Three electronic units ride above the frame of a flying camera and must be kept from its vibration. This part carries them. 20 a year.

Positions are x, y from the frame's centre, in mm.
- It rests on four rubber mounts with M4 threads at (±72, ±110).
- Fibre converter, 560 g, 76 x 180, centred at (-74, 0).
- Network switch, 190 g, 68 x 90, at (76, 52).
- DC converter, 160 g, 60 x 80, at (76, -56).
- Each unit has four M3 threads in its underside, 8 mm in from its edges.
- Cables from the units drop through the middle into a column with a 30 mm bore, which swings 40° each way below.
- A 3 mm safety wire comes up from below near (12, 84), and goes down the same column.
- The column's gimbal carries two dampers. At 40° one of them rises 4 mm above the tray's underside, within 15 mm of the centre in x and 31 mm in y.
- The cover leaves about 350 mm square at this height.
- Dry, -10 to +40 °C.

With 0.9 kg spread over four mounts, a flat plate is enough. I cut it by laser from 2 mm 5052-H32 sheet: all its features are holes, and it needs no bend and no tool.

The outline is 230 x 250 mm. It reaches past the outermost unit screws and the mounts, and stays well inside the cover.

A 56 x 156 mm opening, from y = -42 to 114, lets the cables fall into the column and follow it as it swings. It also clears the gimbal's dampers, by 13 mm in x and at least 11 mm in y. Its 12 mm corner radii leave no tight corner for a cable to wedge in, but the laser leaves the edges sharp: they are tumbled to a radius of at least 0.3 mm before any cable goes through. A second opening, of 50 x 60 mm at y = -84, saves 16 g.

The long opening is there for the safety wire, which comes up through it and goes down through it again. With an opening for each way, the wire would run over a strip between them. Should it have to catch the column and the camera, it would be drawn over the strip's edges and pull the tray down with it. In a single opening it has nothing under it, and is drawn out downward. The plate can spare the strip, as the units' centres lie within 4 mm of the mounts in x.

The mounts get 4.5 mm holes and the units twelve of 3.4 mm. The units are screwed on from below, so the loaded tray goes onto its mounts as one bench-built group. The mounts would also take it turned half round, so the fitter checks that the safety wire comes up through the long opening.

The model, in CadQuery:

```python
"""Tray."""

import cadquery as cq

CLEAR = {2.5: 2.9, 3: 3.4, 4: 4.5, 5: 5.5, 6: 6.6}
BEAM_AT = 72
MOUNT_AT = 110
TRAY_W, TRAY_L, TRAY_T, TRAY_HOLE = 230, 250, 2, (56, 156, 12)
TRAY_HOLE_Y = 36  # the safety wire comes up and goes down in this one opening, with no strip under it
CONVERTER, SWITCH, SUPPLY = (-74, 0, 76, 180, 38), (76, 52, 68, 90, 28), (76, -56, 60, 80, 24)
BOTH = (1, -1)


def unit_feet(unit):
    return [(s * (unit[2] / 2 - 8), t * (unit[3] / 2 - 8)) for s in BOTH for t in BOTH]


def rounded_plate(width, length, radius, y=0):
    return (
        cq.Workplane("XY")
        .center(0, y)
        .rect(width, length)
        .extrude(TRAY_T)
        .edges("|Z")
        .fillet(radius)
    )


TRAY_MOUNTS = [(s * BEAM_AT, t * MOUNT_AT) for s in BOTH for t in BOTH]
UNIT_FEET = [(u[0] + x, u[1] + y) for u in (CONVERTER, SWITCH, SUPPLY) for x, y in unit_feet(u)]

tray = (
    rounded_plate(TRAY_W, TRAY_L, 12)
    .cut(rounded_plate(*TRAY_HOLE, y=TRAY_HOLE_Y))
    .cut(rounded_plate(50, 60, 8, y=-84))
    .cut(cq.Workplane("XY").pushPoints(TRAY_MOUNTS).circle(CLEAR[4] / 2).extrude(TRAY_T))
    .cut(cq.Workplane("XY").pushPoints(UNIT_FEET).circle(CLEAR[3] / 2).extrude(TRAY_T))
)

result = tray
```
